Each of a drone's four legs is a carbon tube, 12 mm outside and 10 mm inside. Its upper end needs a fitting that hinges in a bracket on the body and comes off by hand.

Datum is the hinge axis, which is horizontal. The bracket is a channel 8.2 mm wide, and a 5 mm screw through it is the hinge and also squeezes the cheeks. These end 8 mm down the leg from the axis. In the channel is a vertical pad 18.8 mm inboard of the axis, reaching from 2 to 15 mm above it. The pad must stop the leg at 41° from plumb.

The tube's centre line passes 5 mm below the hinge axis, measured square to the leg. The tube begins 16 mm down the leg from there, and its bore is chamfered 0.5 mm at that end. In a 3 g landing the ground pushes up with 57 N, 274 mm outboard of the hinge. Friction can't hold that. 480 a year, outdoors, −10 to 60 °C.

The ground's push makes 57.4 × 0.274 = 15.7 N m about the hinge. A tail above the pivot carries it: its bevel lies flat on the pad when the leg stands at 41°, and presses with at least 1 kN. The screw then carries the hinge, and clamps just enough to hold the leg's own weight in flight.

The flat part is 8.1 mm wide, 0.1 mm under the channel, so the cheeks close on it with little effort. The hinge hole is reamed to 5.05 mm.

Below, a 12 mm collar meets the end of the tube, and a 9.9 mm spigot goes 40 mm into it for the bond. The root of the spigot is the weakest place: 15.3 N m on 95 mm³ is 161 MPa. 7075 aluminium yields near 480 MPa, and a 0.6 mm radius eases the corner.

The outline and hole are milled, the shank is turned, and the flanks are then cut from one zero so that they stay central to the shank.

The part in build123d (millimetres):

```python
"""Leg fitting.

The origin is on the leg's centre line and z runs up the leg; the hinge axis lies along y, at x = 5 and z = 0.
LEG_PIVOT_R and BRACKET_PAD are the distances of the origin and of the pad from the body's upright axis.
"""

import math
from collections import namedtuple
from build123d import *

LEG_PIVOT_R = 78
LEG_SPLAY = 41
PIVOT_RISE = 5
LEG_D = 12
LEG_BORE = 10
BRACKET_PAD = 63
FITTING_W, FITTING_FLAT, FITTING_COLLAR, FITTING_SPIGOT, FITTING_TAIL, FITTING_ROOT = 8.1, 11, 16, 40, 24, 0.6
SIN_SPLAY, COS_SPLAY = math.sin(math.radians(LEG_SPLAY)), math.cos(math.radians(LEG_SPLAY))
COARSE = {2.5: 0.45, 3: 0.5, 4: 0.7, 5: 0.8}
RUN_OUT = 3  # pitches of drilled hole under a blind thread
HANG = (Align.CENTER, Align.CENTER, Align.MAX)
Bore = namedtuple("Bore", "at along d depth kind sink pitch", defaults=("drill", 0, None))  # kind: drill, ream, tap, blind tap


def drill(bores):
    """Cuts these holes in the piece that is being built."""
    for bore in bores:
        with Locations(Plane(bore.at, z_dir=-Vector(bore.along))):
            with Locations((0, 0, 0.6)):
                Cylinder(bore.d / 2, bore.depth + 0.6, align=HANG, mode=Mode.SUBTRACT)
            if bore.kind == "blind tap":
                core, floor = (bore.d - COARSE[bore.d]) / 2, bore.depth + RUN_OUT * COARSE[bore.d]
                Cylinder(core, floor, align=HANG, mode=Mode.SUBTRACT)
                with Locations((0, 0, -floor)):
                    Cone(0, core, 0.6 * core, align=HANG, mode=Mode.SUBTRACT)
            if bore.sink:
                Cone(0, bore.sink / 2, bore.sink / 2, align=HANG, mode=Mode.SUBTRACT)


def outline(points, plane=Plane.XY):
    """A face through points. A third number rounds that corner; a negative one chamfers it."""
    corners = []
    for before, (x, y, *size), after in zip(points[-1:] + points[:-1], points, points[1:] + points[:1]):
        here = Vector(x, y)
        back, on = ((Vector(p[:2]) - here).normalized() for p in (before, after))
        if not size:
            corners.append([here])
        elif size[0] < 0:
            corners.append([here - back * size[0], here - on * size[0]])
        else:
            angle = math.radians(back.get_angle(on)) / 2
            leg, rise = size[0] / math.tan(angle), size[0] / math.sin(angle) - size[0]
            corners.append([here + back * leg, here + (back + on).normalized() * rise, here + on * leg])
    with BuildSketch(plane) as sketch:
        with BuildLine():
            for corner, following in zip(corners, corners[1:] + corners[:1]):
                if len(corner) > 1:
                    (Line if len(corner) == 2 else ThreePointArc)(*corner)
                Line(corner[-1], following[0])
        make_face()
    return sketch.sketch


def half(points):
    """The half section (radius, height) of a round piece."""
    return outline(points, Plane.XZ)


def on_pad(z):
    """The point of the tail's bevel at that height; the bevel lies flat on the bracket's pad."""
    return ((z * SIN_SPLAY - LEG_PIVOT_R + BRACKET_PAD) / COS_SPLAY, z)


FITTING_SIDE = [(-LEG_D / 2, -FITTING_FLAT), (LEG_D / 2, -FITTING_FLAT), (PIVOT_RISE + 6, -5, 5), (PIVOT_RISE + 6, 4, 5), (5, 11, 6), (5, FITTING_TAIL, 2), on_pad(FITTING_TAIL),
                on_pad((LEG_PIVOT_R - BRACKET_PAD - LEG_D / 2 * COS_SPLAY) / SIN_SPLAY)]
FITTING_SHANK = [(LEG_D / 2, -FITTING_COLLAR), (LEG_BORE / 2 - 0.05, -FITTING_COLLAR, FITTING_ROOT), (LEG_BORE / 2 - 0.05, -FITTING_COLLAR - FITTING_SPIGOT, -0.6), (0, -FITTING_COLLAR - FITTING_SPIGOT)]
FITTING_PIVOT = Bore((PIVOT_RISE, FITTING_W / 2, 0), (0, -1, 0), 5.05, FITTING_W + 0.5, "ream")

with BuildPart() as fitting:
    revolve(half([(0, -FITTING_FLAT), (LEG_D / 2, -FITTING_FLAT)] + FITTING_SHANK), Axis.Z)
    extrude(outline(FITTING_SIDE, Plane.XZ), amount=FITTING_W / 2, both=True)
    drill([FITTING_PIVOT])

result = fitting.part
```
